This is the fixed half of an air-driven elbow, and also the top edge of a truss frame. The datum is the middle of that edge; forward is toward the pin.
- Two corner pieces, 14 mm thick, stand 20 mm apart. A muscle that swells to 9 mm runs along the edge's axis and clamps everything with up to 42 N.
- A 3 mm steel pin lies across, 22 mm forward. Round it turns a fork with a slot 8.6 mm wide. The fork's stops meet flats 4.5 mm above and below the pin, and it needs all other room beyond 12 mm forward.
- Two 3 mm muscle strands, 6.5 mm either side of the middle, pull 15 N each. They start behind the frame, 8 mm below the axis, and rise to pass 7.2 mm above the pin. Each ends in a hard 5 mm collar that needs an anchor.
- The piece must not roll about the edge's axis.
- Five a year.

The clamping muscle gives this piece little hold against rolling, so I let it grip its neighbours. It is a 20 mm bead with a 9 mm bore, and wings 26 mm wide overlap each corner piece by 3 mm, front and back, with 0.25 mm of play.

The rear wings reach 12 mm down as a tab. Its two 3.2 mm holes pass the strands and stop their 5 mm collars. The underside is rounded to 6.5 mm radius, so the strands bend smoothly as they rise toward the fork.

The lug is 8 mm wide, for 0.3 mm of play on each side, and 9 mm high to suit the stops. The strands rise at 44° and draw the fork toward the frame, so their 30 N press the pin back and down and bend the lug. The downward 21 N, 12 mm ahead of its root, put only 2.3 MPa on its section of 8 x 9 mm.

I print it in PLA lying on its side, so that the layers run along the lug and a bending load doesn't peel them apart. The pin's hole is drilled to 3.1 mm afterwards.

The model, in build123d:

```python
"""Hinge leaf. The top bead of the inner cell's end frame, with the lug. The elbow muscle pulls against its tab and rises round its underside."""

import math
from build123d import *

BEAD_D = 13
BORE = 9
RIM = 0.4  # tolerance in height that picks out the mouths of the bore and the pin's hole
FRAME_BEAD = 20
NODE = 14  # thickness, and width of each port face
LEAF = 22  # from the inner cell's end frame to the pin
LUG_W = 8
LUG_H = 9
PIN_HOLE = 3.1  # drilled: the pin passes the fork's far cheek, and the lug runs on it
LEAF_SHOULDER = 5.5  # height of the leaf's back
LEAF_CREST = (3, 9)
LEAF_NOSE = (10, 1)
WING_W = 26  # wings lie on both faces of the nodes and keep the leaf from rolling
WING_T = 2.75
WING_TOP = 2.5
WING_ROOT = 1.5
WING_PLAY = 0.25
TAB_DROP = 12  # the rear wings reach down as a tab that anchors the elbow muscle
TAB_CORNER = 3
TAB_HOLE = 3.2
STRAND_Y = 6.5  # the elbow muscle's two strands, under the leaf and over the fork
PULLEY_GROOVE = (0.8, 1.7)  # depth and radius of the fork's grooves
SIZES = {"locking": 5, "elbow": 3, "gripper": 1.8}
ELBOW_MUSCLE = SIZES["elbow"]
LEAD_IN = 0.3


def polar(radius, degrees):
    return radius * math.cos(math.radians(degrees)), radius * math.sin(math.radians(degrees))


def mouths(part):
    """The edges where holes open in flat faces."""
    return [edge for face in part.faces().filter_by(GeomType.PLANE) for wire in face.inner_wires() for edge in wire.edges()]


ON_BEAD = (BEAD_D + ELBOW_MUSCLE) / 2  # the elbow muscle's radius round the leaf
LEVER = ON_BEAD - PULLEY_GROOVE[0]  # and round the fork
STRAND_RISE = math.degrees(math.asin((ON_BEAD + LEVER) / LEAF))
WING = NODE / 2 + WING_PLAY

half, face, end = BEAD_D / 2, FRAME_BEAD / 2, WING_W / 2
with BuildPart() as part:
    with BuildSketch(Plane.XZ):
        Circle(half)
        Polygon((-WING, -half), (0, -half), polar(half, STRAND_RISE - 90), LEAF_NOSE, LEAF_CREST, (-WING, LEAF_SHOULDER), align=None)
    extrude(amount=face, both=True)
    with BuildSketch(Plane.XY.offset(-half)):  # front wings
        Polygon((0, face - WING_ROOT), (WING + WING_T, face - WING_ROOT), (WING + WING_T, end), (WING, end), (WING, face), (0, face), align=None)
        mirror(about=Plane.XZ)
    extrude(amount=half + WING_TOP)
    with BuildSketch(Plane.YZ.offset(-WING)) as tab:  # rear wings and tab
        with Locations((0, -TAB_DROP)):
            Rectangle(WING_W, TAB_DROP + LEAF_SHOULDER, align=(Align.CENTER, Align.MIN))
        chamfer(tab.vertices().group_by(Axis.Y)[0], TAB_CORNER)
        with Locations((-STRAND_Y, -ON_BEAD), (STRAND_Y, -ON_BEAD)):
            Circle(TAB_HOLE / 2, mode=Mode.SUBTRACT)
    extrude(amount=-WING_T)
    with BuildSketch(Plane.XZ), Locations((LEAF, 0)):  # lug
        Circle(LUG_H / 2)
        Rectangle(LEAF, LUG_H, align=(Align.MAX, Align.CENTER))
    extrude(amount=LUG_W / 2, both=True)
    with BuildSketch(Plane.XZ):
        Circle(BORE / 2)
        with Locations((LEAF, 0)):
            Circle(PIN_HOLE / 2)
    extrude(amount=face, both=True, mode=Mode.SUBTRACT)
    chamfer([edge for edge in mouths(part) if abs(edge.arc_center.Z) < RIM], LEAD_IN)

result = part.part
```
